Background: a carrier for household goods rolls on four swivel casters over parquet, tiles and carpet. Its wheels need a quiet running surface that leaves no marks.

- Wheel diameter: 32 mm, set by the caster's height.
- Hub: acetal, 25 mm across its two outer discs, whose rims are 12.8 mm apart outside. Between them lie two ring grooves with floors 8.4 mm across, and a middle web 24 mm across.
- The grooves are 2.5 mm wide at the floor and 3.5 mm at the rim.
- Fork: 14.7 mm between cheeks; 1.5 mm of room above the wheel.
- Load: up to 54 N. The wheel also scrubs sideways whenever the caster swings round.
- It must not creep or peel off in years of use.
- 120,000 a year.

Scrubbing while the caster swings is what pulls a tyre off, and acetal gives no bond to rely on. I mould TPU straight over the hub, so that it fills both ring grooves down to their floors. The discs on either side hold it, and no glue is needed.

TPU resists wear better than softer rubbers and still runs quietly. The flat of the tread runs between the discs and is 4 mm thick over the middle web, enough to cushion tile joints. Over the discs the rounded edges leave less, from 3.2 mm down to 0.5 mm at the outside.

The tyre is 12.6 mm wide, just inside the hub's outer faces, so it can't touch the fork. Its edges have a 3 mm radius, which eases the swing on carpet and lets the wheel ride up on small edges met at an angle.

Two V grooves round the tread, 0.4 mm deep and 1.2 mm wide, break up the running surface.

The part in FreeCAD (millimetres):

```python
"""Caster tyre."""

import FreeCAD as App
import Part
from FreeCAD import Vector


def turn(profile):
    """Revolves a profile of corners (radius, z) about the Z axis."""
    points = [Vector(r, 0, z) for r, z in profile]
    face = Part.Face(Part.makePolygon(points + points[:1]))
    return face.revolve(Vector(0, 0, 0), Vector(0, 0, 1), 360)


CASTER = dict(radius=16, width=14)
CASTER_HUB_R = 12.5
CASTER_AXLE = 3
TREAD_GROOVES = (-2.6, 2.6)
TREAD_GROOVE = (1.2, 0.4)


def make_caster_hub():
    """Closed faces on both sides; the tyre keys into two grooves between them."""
    half = CASTER["width"] / 2
    upper = [
        (CASTER_AXLE / 2 + 0.06, 0),
        (CASTER_AXLE / 2 + 0.13, half),
        (4, half),
        (CASTER_HUB_R, half - 0.6),
        (CASTER_HUB_R, half - 2.4),
        (4.2, half - 3),
        (4.2, 1.5),
        (CASTER_HUB_R - 0.5, 1.1),
    ]
    return turn([*upper, *((r, -z) for r, z in upper[:0:-1])])


half, radius = CASTER["width"] / 2 - 0.7, CASTER["radius"]
tyre = turn([
    (4, half - 1),
    (CASTER_HUB_R - 0.5, half - 1),
    (CASTER_HUB_R - 0.5, half),
    (radius, half),
    (radius, -half),
    (CASTER_HUB_R - 0.5, -half),
    (CASTER_HUB_R - 0.5, 1 - half),
    (4, 1 - half),
])
shoulders = [e for e in tyre.Edges if isinstance(e.Curve, Part.Circle) and abs(e.Curve.Radius - radius) < 0.001]
tyre = tyre.makeFillet(3, shoulders)

for z in TREAD_GROOVES:
    tyre = tyre.cut(turn([
        (radius - TREAD_GROOVE[1], z),
        (radius + TREAD_GROOVE[1], z - TREAD_GROOVE[0]),
        (radius + TREAD_GROOVE[1], z + TREAD_GROOVE[0]),
    ]))
tyre = tyre.cut(make_caster_hub())

result = tyre
Part.show(result)
```
